- Joins a robot's roll drive to its tilt drive and houses the bevel gears between. Datum: wrist centre; x forward along the roll axis, y along the tilt axis.
- Roll drive: face at x = -228, pilot 90 x 4, sixteen M10 on a 150 circle in four groups, one 8 mm dowel on a 144 circle, midway between two groups.
- Tilt drive: face at y = -62, spigot 158 x 8, twelve M8 and one 6 mm dowel on a 173 circle, the dowel foremost.
- Far side, y = 70: bearing cartridge, 60 across, four M5 on a 78 circle.
- Hollow input shaft on the roll axis: bearings 62 x 12 from x = -218 and 47 x 7 from x = -78.
- Bevel gears sweep 65 mm round the tilt axis. Three of the four go in from the tilt drive's side, the last on the bearing cartridge.
- Gauge pins, 5 across, set both zeros: one hole on top of the rear rim, x = -222, one in the neck's side toward the tilt drive, x = -104.
- At full tilt, ±135°, the tilting part's flank passes 39.6 mm from the roll axis.
- Peak torque 2,500 N m roll, 2,400 tilt.
- Grease inside, coolant outside. 300 a year.

Three machined faces round a closed grease room call for a casting: ductile iron, sand cast round one core for the gear room and one for the neck, then milled from three sides, and drilled from above and below for the ports.

The room has a 66 mm radius, 1 mm beyond the gears' sweep, inside a drum of 74. Its mouth lies behind the tilt drive's spigot, so three of the gears pass in there. The fourth, 58 mm across, comes through the 60 mm bore on the bearing cartridge.

A sand-cast wall can stray by more than that 1 mm, so in a room left as cast a gear might rub. The core therefore has a radius of only 63 mm, and the room is bored to 66 from the tilt drive's side, as far as y = 34. Past that the gears sweep less than 56 mm, and the wall stays raw. The recess round the hub of the input shaft's gear has a raw floor too, which a cutter can't easily reach. A gap of 1 mm behind the hub would again be too little, so the floor is cast 3 mm behind it, at x = -73, which leaves the bearing there 5 of its 7 mm of seat.

The neck is 96 mm wide but only 72 high. That leaves 3.6 mm to the tilting part's flank at 135°. A round neck of 96 would foul it. Hollow for the input shaft, it has a section modulus of about 57 cm³, so 2,400 N m makes some 42 MPa.

At the rear it swells into a flange, faced where the sixteen M10 heads bear. The first bearing's bore has a circlip groove. The second bearing sits deep in the neck, and a cone leads it in. Two M10 x 1 ports fill and drain the room.

The part in FreeCAD (millimetres):

```python
"""Wrist body."""

import math
import FreeCAD as App
import Part
from FreeCAD import Vector

FOREARM_LENGTH = 1350  # from the elbow's axis to the wrist centre
LEAD_IN = 0.8  # chamfer at the mouth of a seat, unless the seat gives its own
DRAFT = 1.5  # degrees, on the walls that a pattern draws from the sand
LEAN = math.tan(math.radians(DRAFT))
H7 = 0.012
PITCH = {3: 0.5, 4: 0.7, 5: 0.8, 6: 1, 8: 1.25, 10: 1.5, 12: 1.75, 16: 2, 20: 2.5}
TAP_DRILL = {3: 2.5, 4: 3.3, 5: 4.2, 6: 5, 8: 6.8, 10: 8.5, 12: 10.2, 16: 14, 20: 17.5}
CLEARANCE = {3: 3.4, 4: 4.5, 5: 5.5, 6: 6.6, 8: 9, 10: 11, 12: 13.5, 16: 17.5, 20: 22}
WRIST_PIN_D = 5
PORT_D = 10


def holes(places, d, depth, thread=0):
    """Like holes; each place lies on the face, with its z pointing out of the work."""
    return places, d, depth, thread  # thread: tapped length


def seat(plane, d, depth, lead=LEAD_IN):
    """A machined round recess under a plane."""
    return plane, d, depth, lead


def placed(origin, x_dir, z_dir):
    return App.Placement(origin, App.Rotation(x_dir, z_dir.cross(x_dir), z_dir, "ZXY"))


def up(z, x=0, y=0):
    return placed(Vector(x, y, z), Vector(1, 0, 0), Vector(0, 0, 1))


def down(z, x=0, y=0):
    return placed(Vector(x, y, z), Vector(1, 0, 0), Vector(0, 0, -1))


def near(y, x=0, z=0):
    return placed(Vector(x, y, z), Vector(1, 0, 0), Vector(0, -1, 0))


def far(y, x=0, z=0):
    return placed(Vector(x, y, z), Vector(1, 0, 0), Vector(0, 1, 0))


def front(x, y=0, z=0):
    return placed(Vector(x, y, z), Vector(0, 1, 0), Vector(1, 0, 0))


def rear(x, y=0, z=0):
    return placed(Vector(x, y, z), Vector(0, 1, 0), Vector(-1, 0, 0))


def polar(radius, angle):
    return radius * math.cos(math.radians(angle)), radius * math.sin(math.radians(angle))


def evenly(count, first=0):
    return [first + 360 * k / count for k in range(count)]


def groups(count, each, step, first):
    return [middle + step * (k - (each - 1) / 2) for middle in evenly(count, first) for k in range(each)]


def spots(plane, points):
    return [plane * App.Placement(Vector(x, y, 0), App.Rotation()) for x, y in points]


def circle_of(plane, radius, angles):
    return spots(plane, [polar(radius, angle) for angle in angles])


def tapped(places, size, thread, depth=None):
    return holes(places, size, depth or thread + 3 * PITCH[size], thread)


def ports(places, depth):
    return holes(places, PORT_D, depth, depth)


def turned_over(places):
    return [place * App.Placement(Vector(), App.Rotation(Vector(1, 0, 0), 180)) for place in places]


# Cycloidal units: z = 0 is the case's mounting face, and the output looks along +z.
PILOT = 4
ROLL_GEAR = {
    "out": 66,  # the carrier's face
    "pilot_d": 90,
    "carrier_screws": (10, 75, groups(4, 4, 15, 0)),  # size, radius, angles
    "dowel": 8,  # hardened pins that clock case and carrier to their links
    "carrier_dowels": (72, [45]),  # radius, angles
}
PITCH_GEAR = {
    "flange_d": 188,
    "spigot_d": 158,
    "spigot": 8,
    "case_screws": (8, 86.5, evenly(12, 15)),  # size, radius, angles
    "dowel": 6,
    "case_dowel": 0,  # its angle, on the circle of the screws
}
DOWEL_LENGTH = {6: 16, 8: 20, 10: 24, 12: 28, 16: 40}
DOWEL_ROOM = 2


def dowel_holes(places, d):
    return holes(places, d, DOWEL_LENGTH[d] / 2 + DOWEL_ROOM)


def case_dowel(unit, plane):
    """The hole in the link that carries the case; the plane is the unit's own."""
    return dowel_holes(circle_of(plane, unit["case_screws"][1], [unit["case_dowel"]]), unit["dowel"])


def carrier_dowels(unit, plane):
    """The holes in the link that the carrier turns."""
    face = plane * App.Placement(Vector(0, 0, unit["out"]), App.Rotation())
    return dowel_holes(turned_over(circle_of(face, *unit["carrier_dowels"])), unit["dowel"])


B6807 = (35, 47, 7)
B6908 = (40, 62, 12)
GEARBOX_X = (90, 245)
FOREARM_X = (222, GEARBOX_X[1], 268, 1056)  # stations of the forearm, measured from the elbow's axis; the roll drive's case is screwed to the last
BACK_FACE, BACK_CONE = 2, 6  # the back of a flange is cast as a flat cone, and faced where its screws bear
QUILL_BEARING_X = -218
BODY_X = FOREARM_X[3] + ROLL_GEAR["out"] - FOREARM_LENGTH
BODY_FLANGE, BODY_SEAT_R = [(93, 14), (86, 22)], 65  # radius and thickness of its two steps
NECK, NECK_X, ROOT_R = (96, 72), -158, 60
NECK_BORE, NECK_SEAT_X = 51, -84
BORE_CLIP_GROOVE = 65
BORE_CLIP_SLOT = 2.15
BALL_R, BALL_ROOM, BODY_NEAR, BODY_FAR = 74, 66, -62, 70
BALL_CORE, BALL_ROOM_Y = 63, 34  # the gear room is cast to this radius, and bored to BALL_ROOM as far as this y
SIDE_SCREWS = (8, 104, evenly(12, 15))
CARTRIDGE_D = 60
CARTRIDGE_SCREWS = (5, 39, evenly(4, 45))
LARGE_HUB = (46.5, 70)
BODY_REAR, BODY_SIDE, BODY_BACK = rear(BODY_X), near(BODY_NEAR), far(BODY_FAR)
BODY_SEATS = [
    seat(BODY_REAR, ROLL_GEAR["pilot_d"], PILOT + 1),
    seat(rear(BODY_X + PILOT + 1), B6908[1] + H7, QUILL_BEARING_X + B6908[2] - BODY_X - PILOT - 1),
    seat(rear(NECK_SEAT_X), B6807[1] + H7, 15, 0),
    seat(rear(QUILL_BEARING_X - BORE_CLIP_SLOT), BORE_CLIP_GROOVE, BORE_CLIP_SLOT, 0),
    seat(BODY_SIDE, PITCH_GEAR["spigot_d"], PITCH_GEAR["spigot"] + 1),
    seat(BODY_SIDE, 2 * BALL_ROOM, BALL_ROOM_Y - BODY_NEAR, 0),
    seat(BODY_BACK, CARTRIDGE_D, 21),
]
BODY_BOLTS = holes(circle_of(front(BODY_X + BODY_FLANGE[1][1] - BACK_FACE), *ROLL_GEAR["carrier_screws"][1:]), CLEARANCE[10], BODY_FLANGE[1][1] - BACK_FACE)
BODY_SIDE_HOLES = tapped(circle_of(BODY_SIDE, *PITCH_GEAR["case_screws"][1:]), 8, 14, 20)
BODY_CARTRIDGE_HOLES = tapped(circle_of(BODY_BACK, *CARTRIDGE_SCREWS[1:]), 5, 12)
BODY_PORT_HOLES = ports([up(BALL_R), down(-BALL_R)], 10)
BODY_REAMED = [
    carrier_dowels(ROLL_GEAR, front(BODY_X - ROLL_GEAR["out"])),
    case_dowel(PITCH_GEAR, BODY_SIDE),
    holes([up(BODY_FLANGE[0][0], BODY_X + 6), near(-NECK[0] / 2, -SIDE_SCREWS[1])], WRIST_PIN_D, 7),
]


def parted(plane, across, along, parting, radius):
    """A rounded rectangle between these limits, its sides drafted both ways from the parting line."""
    sides = [[Vector(x - way * abs(y - parting) * LEAN, y, 0) for y in (along[0], parting, along[1])][::way] for x, way in zip(across, (-1, 1))]
    points = sides[0] + sides[1]
    corners = []
    for k, corner in enumerate(points):
        if abs(corner.y - parting) > 1:
            back = (points[k - 1] - corner).normalize()
            ahead = (points[(k + 1) % len(points)] - corner).normalize()
            half = back.getAngle(ahead) / 2
            reach = radius / math.tan(half)
            middle = corner + (back + ahead).normalize() * (radius / math.sin(half) - radius)
            corners.append((corner + back * reach, middle, corner + ahead * reach))
        else:
            corners.append((corner, None, corner))
    edges = []
    for k, (start, middle, end) in enumerate(corners):
        edges.append(Part.LineSegment(corners[k - 1][2], start).toShape())
        if middle:
            edges.append(Part.Arc(start, middle, end).toShape())
    return Part.Wire(edges).transformed(plane.toMatrix())


def turned(profile, plane):
    """Revolves (radius, z) points about the plane's normal."""
    points = [Vector(r, 0, z) for r, z in profile]
    face = Part.Face(Part.makePolygon(points + points[:1]))
    return face.revolve(Vector(0, 0, 0), Vector(0, 0, 1), 360).transformed(plane.toMatrix())


def boss(plane, d, depth):
    """A cylinder under the plane."""
    return Part.makeCylinder(d / 2, depth, Vector(0, 0, -depth)).transformed(plane.toMatrix())


def bore(shape, seats):
    for plane, d, depth, lead in seats:
        mouth = [(d / 2 + lead, 0)] if lead else []
        shape = shape.cut(turned([(0, 0)] + mouth + [(d / 2, -lead), (d / 2, -depth), (0, -depth)], plane))
    return shape


def drill(shape, patterns):
    for places, d, depth, thread in patterns:
        steps = [(d, thread or depth)]
        if thread and depth > thread:
            steps.append((TAP_DRILL[d], depth))
        for size, deep in steps:
            shape = shape.cut([boss(place, size, deep) for place in places])
    return shape


def back_face(shape, plane, radius):
    """Takes the raw skin off a flange, outside that radius."""
    return shape.cut(turned([(radius, 0), (radius + 40, 0), (radius + 40, BACK_FACE + BACK_CONE), (radius, BACK_FACE + BACK_CONE)], plane))


def wrist_body_casting():
    (rim, first), (step, thick) = BODY_FLANGE
    flange = turned([(0, 0), (rim, 0), (rim, first - 3), (rim - 3, first - 1), (step, first), (step, thick - 1), (ROOT_R - 4, thick + 4), (0, thick + 4)], front(BODY_X))
    root, neck = [parted(front(x), (-w / 2, w / 2), (-h / 2, h / 2), 0, radius) for x, w, h, radius in ((BODY_X + thick, 2 * ROOT_R, 2 * ROOT_R, ROOT_R - 4), (NECK_X, *NECK, 28))]
    taper = Part.makeLoft([root, neck], True, True)
    shank = Part.Face(neck).extrude(Vector(-NECK_X - 40, 0, 0))
    side = PITCH_GEAR["flange_d"] / 2
    ball = turned([(0, 0), (side, 0), (side, -17), (BALL_R + 3, -20), (BALL_R, -23), (BALL_R, BODY_NEAR - 46), (54, BODY_NEAR - BODY_FAR), (0, BODY_NEAR - BODY_FAR)], BODY_SIDE)
    casting = flange.fuse(taper).fuse(shank).fuse(ball).removeSplitter()
    # room for the two mitre pairs
    casting = casting.cut(turned([(0, 0), (BALL_CORE, 0), (BALL_CORE, BODY_NEAR - 38), (54, BODY_NEAR - 50), (0, BODY_NEAR - 50)], BODY_SIDE))
    casting = casting.cut(boss(rear(-LARGE_HUB[1] - 3), 58, 20))  # its floor stays raw, so it lies 3 behind the gear's hub
    return casting.cut(turned([(0, BODY_X), (NECK_BORE / 2, BODY_X), (NECK_BORE / 2, NECK_SEAT_X - 2), (NECK_BORE / 2 - 5, NECK_SEAT_X + 3), (0, NECK_SEAT_X + 3)], front(0)))  # its cone leads the bearing in


body = wrist_body_casting()
body = bore(body, BODY_SEATS)
body = back_face(body, front(BODY_X + BODY_FLANGE[1][1] - BACK_FACE), BODY_SEAT_R)
body = drill(body, [BODY_BOLTS, BODY_SIDE_HOLES, BODY_CARTRIDGE_HOLES, BODY_PORT_HOLES] + BODY_REAMED)

result = body
Part.show(result)
```
